Customers plug their gripper's air and signals in at a robot's elbow. Design the housing for these outlets. It hangs on the end of a cast beam; take the beam's end, its outer face and the lower thread as zero.

- Two M6 threads in the outer face, 13 mm ahead of the end, at heights 0 and 78.
- Outlets point to the rear: two M16 × 1.5 air unions (24 mm hexagon) and two M20 × 1.5 sockets (30 mm hexagon), each held by a nut inside.
- Lines of 7 and 8 mm arrive from the front and from the inner side, and need room to bend.
- Nothing above height 160, where a motor sits.
- It gets knocked by hoses. 400 a year.

Lines come in from two sides and nuts must be tightened inside, so the housing stays open to the front and the inner side. That leaves a side plate with three flanges: rear, top and bottom. All of it folds from one laser-cut blank.

I use 3.04 mm mild steel because hoses pull and knock on the rear wall, which stands 120 mm behind the beam. The side plate laps the beam by 22 mm and takes both screws. The flanges are 115 mm deep, and top and bottom end 4 mm short of the beam. At the rear corners the flanges stop short of each other, so the bends don't tear and nothing needs welding.

The box is 177 mm tall and its top lies at height 150, under the motor. The outlet holes are 16.5 and 20.5 mm and at least 44 mm apart, which leaves room for a spanner.

CAD program (CadQuery, mm):

```python
"""Outlet box. X points forward, Y to the robot's left and Z up, all from the middle of the elbow's axis.
The brief's zero (beam's end, outer face, lower thread) lies at (-325, -112, -28)."""

import math

import cadquery as cq

CLEARANCE = {4: 4.5, 5: 5.5, 6: 6.6, 8: 9, 10: 11, 12: 13.5, 16: 17.5, 20: 22}

UNION = 16
BEAM_END = -325
BEAM_SIDE = -112
OUTLET_REAR, OUTLET_TOP, OUTLET_BOTTOM, OUTLET_LEFT, OUTLET_SCREWS, OUTLET_SHEET, OUTLET_BEND = -445, 122, -55, 0, [(-312, -28), (-312, 50)], 3.04, 3.2
OUTLET_UNIONS, OUTLET_SOCKETS = [(-36, 30), (-36, -14)], [(-80, 72), (-80, -10)]


def bent(plane, legs, thickness, radius, width):
    """An angle of sheet with its outer corner at the plane's origin and legs along its x and y."""
    turn = radius + thickness
    outer = turn * (1 - math.sqrt(0.5))
    inner = turn - radius * math.sqrt(0.5)
    return (
        cq.Workplane(plane)
        .moveTo(turn, 0)
        .lineTo(legs[0], 0)
        .lineTo(legs[0], thickness)
        .lineTo(turn, thickness)
        .threePointArc((inner, inner), (thickness, turn))
        .lineTo(thickness, legs[1])
        .lineTo(0, legs[1])
        .lineTo(0, turn)
        .threePointArc((outer, outer), (turn, 0))
        .close()
        .extrude(width)
    )


OUTLET_SIDE, OUTLET_FRONT, OUTLET_GAP, OUTLET_SOCKET = BEAM_SIDE - OUTLET_SHEET, BEAM_END + 22, 7, 20
OUTLET_SPAN = OUTLET_REAR + OUTLET_GAP, BEAM_END - 4

depth, turn = OUTLET_LEFT - OUTLET_SIDE, OUTLET_BEND + OUTLET_SHEET
low, high, length = OUTLET_BOTTOM + OUTLET_GAP, OUTLET_TOP - OUTLET_GAP, OUTLET_SPAN[1] - OUTLET_SPAN[0]

side = cq.Workplane("XY", origin=(OUTLET_SPAN[0], OUTLET_SIDE, low)).box(
    OUTLET_FRONT - OUTLET_SPAN[0], OUTLET_SHEET, high - low, centered=False
)
rear = bent(
    cq.Plane((OUTLET_REAR, OUTLET_SIDE, low), (1, 0, 0), (0, 0, 1)),
    (turn + 10, depth), OUTLET_SHEET, OUTLET_BEND, high - low,
)
bottom = bent(
    cq.Plane((OUTLET_SPAN[0], OUTLET_SIDE, OUTLET_BOTTOM), (0, 1, 0), (1, 0, 0)),
    (depth, turn + 10), OUTLET_SHEET, OUTLET_BEND, length,
)
top = bent(
    cq.Plane((OUTLET_SPAN[1], OUTLET_SIDE, OUTLET_TOP), (0, 1, 0), (-1, 0, 0)),
    (depth, turn + 10), OUTLET_SHEET, OUTLET_BEND, length,
)
box = side.union(rear).union(bottom).union(top)

box = box.cut(
    cq.Workplane("XZ", origin=(0, BEAM_SIDE, 0))
    .pushPoints(OUTLET_SCREWS)
    .circle(CLEARANCE[6] / 2)
    .extrude(OUTLET_SHEET)
)
for places, d in ((OUTLET_UNIONS, UNION), (OUTLET_SOCKETS, OUTLET_SOCKET)):
    box = box.cut(
        cq.Workplane("YZ", origin=(OUTLET_REAR, 0, 0))
        .pushPoints(places)
        .circle((d + 0.5) / 2)
        .extrude(OUTLET_SHEET)
    )

result = box
```
